Wet concrete sticks to a telescopic boom and must not be drawn in with it. This part guards one mouth, where a hexagon of 108 mm across flats slides out of a collar of 162 mm across flats; a pair of them goes round. The sliding section can drop 0.7 mm onto its pads, measured square to its sloping faces, and carries a wider collar at its free end. Its pads lie on the sloping faces only, and its four side corners are bent to an outside radius of 14 mm. A steel ring covers the part from outside. Screws pass through both: on each sloping face two M6, 45 mm apart on a line 74 mm from the boom's axis, and one M4 in the middle, 62.5 mm from the axis. Make 40 a year.

A closed ring couldn't pass the wider collar at the section's end, so the scraper is half a ring. Two halves close round the boom with a 0.5 mm gap between them, and a worn pair comes off without dismantling the slides.

Acetal won't scratch the paint if it touches, and concrete lifts off it easily. I cut it from 5 mm sheet by laser, holes and all; the steel ring over it supplies the stiffness.

The inner edge leaves 1.2 mm at the section's four sloping faces. When the section drops 0.7 mm onto its pads, 0.5 mm remains there, so the pads bear the boom and the scraper only sheds lumps. Sideways the pads stop the section only after 0.7 / sin 30° = 1.4 mm. In a regular hexagon of 110.4 mm its upright face would meet the scraper 0.2 mm sooner and push on it, so the upright inner edge of each half lies 0.7 mm further out, 55.9 mm from the axis. That leaves 0.5 mm at the upright face after a full side push. Corners of 3 mm in that regular hexagon would also leave 3.1 mm open at the section's four bends. The two corners at the ends of the upright edge are therefore rounded to 14 mm, as the bends are, which leaves 1.8 mm at the bends of a centred section; the corners at top and bottom are rounded to 3 mm. The outside follows the collar at 162 mm. Each half has four 6.6 mm holes and two of 4.5 mm for the screws.

The model, in CadQuery:

```python
"""Second scraper."""

import math

import cadquery as cq

FLATS = (160, 134, 108, 82)
SHELL_T, SHELL_BEND = 6, 8
COLLAR_RIM = 14
SCRAPER = (5, 1.2)
PAD_WIDTHS = (60, 45, 30)
PAD_PLAY = 0.7  # square to the sloping faces
PAD_SCREW_Z = 1.5
PAD_FACES = (30, 150, 210, 330)  # from upright, about the boom
CLEAR = {3: 3.4, 4: 4.5, 5: 5.5, 6: 6.6, 8: 9, 10: 11, 12: 13.5, 14: 15.5, 16: 17.5}


def hex_plate(flats, radius, thick):
    side, ridge = flats / 2, flats / 3 ** 0.5
    high = ridge / 2
    return (
        cq.Workplane("XY")
        .polyline([(0, -ridge), (side, -high), (side, high), (0, ridge), (-side, high), (-side, -high)])
        .close()
        .extrude(thick)
        .edges("|Z")
        .fillet(radius)
    )


def over_pads(across, out):
    """In the boom's section: so far along each sloping face from its middle, and so far from the axis. Those of the +x half come first."""
    return [
        (s * math.cos(a) + out * math.sin(a), out * math.cos(a) - s * math.sin(a))
        for a in map(math.radians, PAD_FACES)
        for s in across
    ]


def keeper_screws(k):
    return over_pads((-PAD_WIDTHS[k] / 2, PAD_WIDTHS[k] / 2), (FLATS[k] + COLLAR_RIM) / 2)


def pad_screws(k):
    return over_pads((0,), FLATS[k] / 2 - SHELL_T + PAD_SCREW_Z)


def opening(k, gap, thick):
    """The way for section k + 1. A side push shifts it by twice the pads' play, so the upright edges lie one play further out than the sloping ones."""
    out = FLATS[k + 1] / 2 + gap
    side = out + PAD_PLAY
    ridge, high = 2 * out / 3 ** 0.5, (2 * out - side) / 3 ** 0.5
    return (
        cq.Workplane("XY")
        .polyline([(0, -ridge), (side, -high), (side, high), (0, ridge), (-side, high), (-side, -high)])
        .close()
        .extrude(thick)
        .edges("|Z and (>Y or <Y)")
        .fillet(3)
        .edges("|Z and (>X or <X)")
        .fillet(SHELL_BEND + SHELL_T)  # as the section's bends
    )


def mouth_ring(k, thick, gap):
    """One half of a ring on mouth k: the scraper keeps concrete out, and the steel keeper on it holds scraper and pads."""
    flats = FLATS[k] + 2 * COLLAR_RIM
    keeper_holes = cq.Workplane("XY").pushPoints(keeper_screws(k)).circle(CLEAR[6] / 2).extrude(thick)
    pad_holes = cq.Workplane("XY").pushPoints(pad_screws(k)).circle(CLEAR[4] / 2).extrude(thick)
    half = (
        cq.Workplane("XY")
        .box(flats, 2 * flats, thick, centered=(False, True, False))
        .translate((0.25, 0, 0))
    )
    return (
        hex_plate(flats, 12, thick)
        .cut(opening(k, gap, thick))
        .cut(keeper_holes)
        .cut(pad_holes)
        .intersect(half)
    )


result = mouth_ring(1, *SCRAPER)
```
